- Sets a heater's thermostat by screwdriver and shows the setting. It also covers a live 230 V spindle.
- Datum: the spindle's axis; heights from the dial's upper face, down negative (mm).
- Spindle: 5 across, knurled over its last 5, top at -2.7. The dial is pressed on after calibration and moves 0.67 up and down with it.
- Cover: throat 18 across, its lower edge at -1.5. The dial must not come out through it.
- Coil spring: 12 outside, 10 inside, pushing up with 10 N at -2.
- Fixed stop on the case below: radius 7.1 to 9.8, 30° wide, from -14.5 to -11.1. Turn wanted: 300°.
- Air -45 to +70 °C; must be easy to see.
- 20,000 a year.

A coloured part with a scale, a slot and a press fit is a simple injection moulding. PA6 V0 is tough enough for the knurl to bite without splitting the hub, and it insulates.

The face is about 17 mm across after draft, nearly 0.5 mm clear of the throat all round. Below it a 19.6 mm shoulder cannot pass the 18 mm throat, so the live spindle stays covered even if the press fit lets go. Between the spindle's end and the bottom of the slot lies 2.1 mm of solid plastic.

The hub is 9 mm across with a 4.92 mm bore for the knurl. It runs inside the coil spring, and the skirt runs outside it, so the spring stays centred.

A 30° lug under the skirt meets the 30° stop on the case: 360 - 60 = 300° of turn. The slot is 5 × 1.6 mm. Twelve marks, 0.3 mm deep, are formed in the tool, so nothing is printed.

CAD program (OpenSCAD, mm):

```openscad
// Dial.

$fn = 96;

DRAFT = 0.5;
WALL_DRAFT = 1;
FUNNEL_LAND = 1.5;
DIAL_D = 17.2;
DIAL_Z = 115.5;
DIAL_H = 9.5;
DIAL_SLOT = [5, 1.6];
TURN = 300;
MARKS = 12;
DIAL_HUB_D = 8;
DIAL_HUB_H = 1.2;
SCALE_R = 6.4;
TICK = [2.2, 0.7];
DOT_R = 0.5;
MARK_DEPTH = 0.3;
STOP_RS = [7.1, 9.8];
STOP_H = 3.4;
STOP_ARC = (360 - TURN) / 2;
SPINDLE_D = 5;
SPINDLE_L = 18;
KNURL_L = 5;
NUT_D = 9;
DIAL_TOP_T = 2;
BLADE_Z = 94.5;
LEAF_T = 0.5;
LEAF_PRELOAD = 0.2;
LEAF_Z = BLADE_Z + LEAF_T;
SPINDLE_Z = LEAF_Z - LEAF_PRELOAD;

RIM_R = 0.5;
SLOT_R = 0.6;
SLOT_Z = -0.6;
eps = 0.01;

socket = SPINDLE_Z + SPINDLE_L - DIAL_Z;

function run(height, angle) = height * tan(angle);

// Round boss or pocket along z, narrowing by its draft from start to end.
// foot: how far it reaches back beyond start, to overlap what it stands on or opens
module pad(d, start, end, draft = 0, foot = eps) {
    h = abs(end - start);
    translate([0, 0, start])
        mirror([0, 0, end < start ? 1 : 0])
            translate([0, 0, -foot])
                cylinder(h = h + foot, r1 = d / 2 + run(foot, draft), r2 = d / 2 - run(h, draft));
}

// Drafted body with a rounded top rim
module body() {
    top_r = DIAL_D / 2 - run(DIAL_H, DRAFT);
    rim_x = top_r + run(RIM_R, DRAFT) - RIM_R / cos(DRAFT);
    steps = 16;
    rotate_extrude()
        polygon(concat(
            [[0, -DIAL_H], [DIAL_D / 2, -DIAL_H]],
            [for (i = [0:steps])
                let (a = DRAFT + (90 - DRAFT) * i / steps)
                [rim_x + RIM_R * cos(a), -RIM_R + RIM_R * sin(a)]],
            [[0, 0]]
        ));
}

// Lug under the shoulder, its top reaching into the ring
module stop_lug(z, arc) {
    inner = STOP_RS[0];
    outer = STOP_RS[1];
    top = -DIAL_H;
    rotate_extrude(angle = arc)
        polygon([
            [inner, z], [outer, z], [outer, top],
            [outer - eps, top + eps], [inner + eps, top + eps], [inner, top]
        ]);
}

module slot() {
    translate([0, 0, SLOT_Z])
        linear_extrude(DIAL_HUB_H - SLOT_Z + eps)
            offset(r = SLOT_R)
                square([DIAL_SLOT[0] - 2 * SLOT_R, DIAL_SLOT[1] - 2 * SLOT_R], center = true);
}

module marks() {
    translate([0, 0, -MARK_DEPTH])
        linear_extrude(MARK_DEPTH + eps)
            for (k = [0:MARKS - 1])
                rotate(-90 + k * TURN / (MARKS - 1))
                    translate([SCALE_R, 0])
                        if (k % 2 == 1 && k < MARKS - 1)
                            circle(DOT_R);
                        else
                            square(TICK, center = true);
}

module dial() {
    difference() {
        union() {
            // Shoulder that keeps the dial captive over the live spindle, hub for the knurl, stop lug
            difference() {
                union() {
                    body();
                    pad(2 * STOP_RS[1], -DIAL_H, -FUNNEL_LAND - 1.3, draft = DRAFT, foot = 0);
                }
                pad(2 * STOP_RS[0], -DIAL_H, -DIAL_TOP_T, draft = DRAFT);
            }
            pad(DIAL_HUB_D, 0, DIAL_HUB_H, draft = 35);
            pad(NUT_D, -DIAL_TOP_T, socket - KNURL_L, draft = WALL_DRAFT);
            stop_lug(-DIAL_H - STOP_H, -STOP_ARC);
        }
        slot();
        pad(SPINDLE_D - 0.08, socket - KNURL_L, socket);
        marks();
    }
}

dial();
```
